- One upright of the fork in which a robot's camera head nods. It holds the nodding servo. Datum: the nod axis; y to the rear, z up.
- Fork base: an 8 mm plate, 52 deep, centred at z -66. Its end has M4 threads at y ±14 and 3 mm dowels standing out at y ±21.5.
- Servo, on the inner face: 28 mm pilot on the axis, M3 threads at y ±15, z -28 and -41. Peak torque 4.5 N m.
- A 5 mm stop pin is pressed in, 21 from the axis and 45° below level at the rear.
- A bent chin plate wraps the front. Its lips rest on the arm at z 9.5 and -55, with M3 screws at y -52 and -46.6; its inside reaches y -69.
- A curved wall of the head, between radii 42.5 and 45, swings through the arm's plane, from above down to 45° below level in front. With the head level, it is solid from z 6 up and reaches back to y -26 there. The head nods down 23° at most.
- 10 needed each year.

All the interfaces lie in one plane, so a flat plate will do: 5 mm 6061-T6, laser-cut. The laser isn't exact enough for the nod axis. The 28 mm pilot hole and the dowel seats are therefore machined afterwards in one set-up, which ties the axis to the fork's base. Of the two dowel seats one is round and one is a slot, so the pair always goes on. The stop pin's hole is reamed to 4.98 in the same set-up, as a laser-cut hole wouldn't hold a pressed pin.

The front edge follows the inside of the chin plate and supports its curve. Two M3 threads, 6 deep, enter the plate's edge from above and below for the lips; 5 mm leaves 1 mm beside them.

The head's moving wall would cut straight through this front part. An arc-shaped slot, 7.5 wide on a radius of 43.75, lets it pass with 2.5 mm on each side. The slot is open at the top and ends 45° below level, where the wall's lowest position is. Below that the front part stays joined to the rest. Behind the slot the plate is cut down to z -12, which clears the wall's solid part by 2 mm when the head is right down.

CAD program (build123d, mm):

```python
"""Servo arm, drawn flat about the nod axis: x here is the brief's y, and y its z. The inner face lies on z = 0, the outer on z = 5."""

import math
from build123d import *

PITCH = {3: 0.5, 4: 0.7, 5: 0.8, 6: 1.0, 8: 1.25, 16: 2.0, 30: 1.5}
CLEAR = {3: 3.4, 4: 4.5, 5: 5.5, 6: 6.6, 8: 9.0}
FINE_CHAMFER = 0.3
DOWEL_D = 5
DOWEL_FIT = -0.02
SMALL_DOWEL_D = 3
DOWEL_SLOT = 1
COLLAR_TOP = 730
SERVO_HOLES = [(x, y) for x in (-15, 15) for y in (-28, -41)]
SERVO_PILOT_D = 28
TILT_Z = 800
TILT_DOWN = 20
TILT_OVER = 3
ARM_T = 5
ARM_BACK = 24
ARM_SCREW_Y = 14
ARM_DOWEL_Y = 21.5
YOKE_BASE_Y = 26
YOKE_BASE_T = 8
BUFFER_R = 21
BUFFER_ANGLE = -45
CHIN_T = 1.5
CHIN_START = (-47, 11)
CHIN_LEGS = [10, (90, 12), 12, (20, 90), 2, (70, 12), 10]
CHIN_SCREW_AT, CHIN_THREAD = 5, 6
FACE_T = 2.5
MUZZLE_R = 45
MUZZLE_FOOT = -17
MUZZLE_PLAY = 2.5
DOWN = (Align.CENTER, Align.CENTER, Align.MAX)
BOTH = (1, -1)


def polar(radius, angle):
    return radius * math.cos(math.radians(angle)), radius * math.sin(math.radians(angle))


def facing(origin, way):
    return Plane(origin=origin, z_dir=way).location


def bore(diameter, depth):
    """A hole down from each current location."""
    Cylinder(diameter / 2, depth, align=DOWN, mode=Mode.SUBTRACT)


def tapped(size, depth):
    """A blind thread, with its tap drill three pitches deeper."""
    bore(size, depth)
    bore(size - PITCH[size], depth + 3 * PITCH[size])


def dowel_holes(points, diameter):
    """The seats of two dowels that stand in a line along x or y: a round hole, and a slot that points at it."""
    with BuildSketch() as holes:
        with Locations(points[0]):
            Circle(diameter / 2)
        with Locations(points[1]):
            SlotCenterToCenter(DOWEL_SLOT, diameter, rotation=90 * (points[0][0] == points[1][0]))
    return holes.sketch


def bent_line(start, heading, legs, thickness, depth=0):
    """One face of a bent strip. legs: lengths and (angle, inner radius); the metal lies to the left."""
    way = Vector(polar(1, heading))
    point = Vector(start) + Vector(polar(depth, heading + 90))
    with BuildLine() as line:
        for leg in legs:
            if isinstance(leg, tuple):
                edge = JernArc(point, way, leg[1] + (thickness - depth if leg[0] > 0 else depth), leg[0])
            else:
                edge = Line(point, point + way * leg)
            point, way = edge @ 1, edge % 1
    return line.edges(), point


def chin_point(legs, depth=0):
    return bent_line(CHIN_START, 180, legs, CHIN_T, depth)[1]


def chin_screws(depth=0):
    """The screws in the chin plate's two lips, in the plane of a yoke arm."""
    foot = chin_point(CHIN_LEGS, depth)
    return [((CHIN_START[0] - CHIN_SCREW_AT, CHIN_START[1] - depth), 1), ((foot.X - CHIN_SCREW_AT, foot.Y), -1)]


YOKE_FOOT = COLLAR_TOP - TILT_Z
ARM_SCREWS, ARM_DOWELS = ([(side * y, YOKE_FOOT + YOKE_BASE_T / 2) for side in BOTH] for y in (ARM_SCREW_Y, ARM_DOWEL_Y))
MUZZLE_ARC = (180 - TILT_DOWN, 180 - math.degrees(math.asin(MUZZLE_FOOT / MUZZLE_R)) + TILT_DOWN + TILT_OVER)


def arm_chin_seats():
    return [facing((y, z, ARM_T / 2), (0, way, 0)) for (y, z), way in chin_screws(CHIN_T)]


def yoke_arm():
    """The arm without the servo's holes: the outline, which carries the chin plate, the slot for the head's curved wall (the muzzle), and the holes of base, chin and stop pin."""
    front, foot = bent_line(CHIN_START, 180, CHIN_LEGS, CHIN_T, CHIN_T)
    with BuildPart() as arm:
        with BuildSketch():
            with BuildLine():
                add(front)
                FilletPolyline(foot, (-YOKE_BASE_Y, foot.Y), (-YOKE_BASE_Y, YOKE_FOOT), (ARM_BACK + 2, YOKE_FOOT), (ARM_BACK, -8), (11, 18), (-15, 18),
                               (-21, -12), (-44, -12), (CHIN_START[0], CHIN_START[1] - CHIN_T), radius=3.5)
            make_face()
            SlotArc(Edge.make_circle(MUZZLE_R - FACE_T / 2, start_angle=MUZZLE_ARC[0], end_angle=MUZZLE_ARC[1]), FACE_T + 2 * MUZZLE_PLAY, mode=Mode.SUBTRACT)
            add(dowel_holes(ARM_DOWELS, SMALL_DOWEL_D), mode=Mode.SUBTRACT)
            with Locations(*ARM_SCREWS):
                Circle(CLEAR[4] / 2, mode=Mode.SUBTRACT)
            with Locations(polar(BUFFER_R, BUFFER_ANGLE)):
                Circle((DOWEL_D + DOWEL_FIT) / 2, mode=Mode.SUBTRACT)
        extrude(amount=ARM_T, dir=(0, 0, 1))
        with Locations(*arm_chin_seats()):
            tapped(3, CHIN_THREAD)
    return arm.part


with BuildPart() as arm:
    add(yoke_arm())
    Hole(SERVO_PILOT_D / 2)
    chamfer(arm.edges().filter_by(GeomType.CIRCLE).filter_by(lambda e: e.is_closed and e.radius > 7).sort_by(Axis.Z)[0], FINE_CHAMFER)
    with Locations(*SERVO_HOLES):
        Hole(CLEAR[3] / 2)

result = arm.part
```
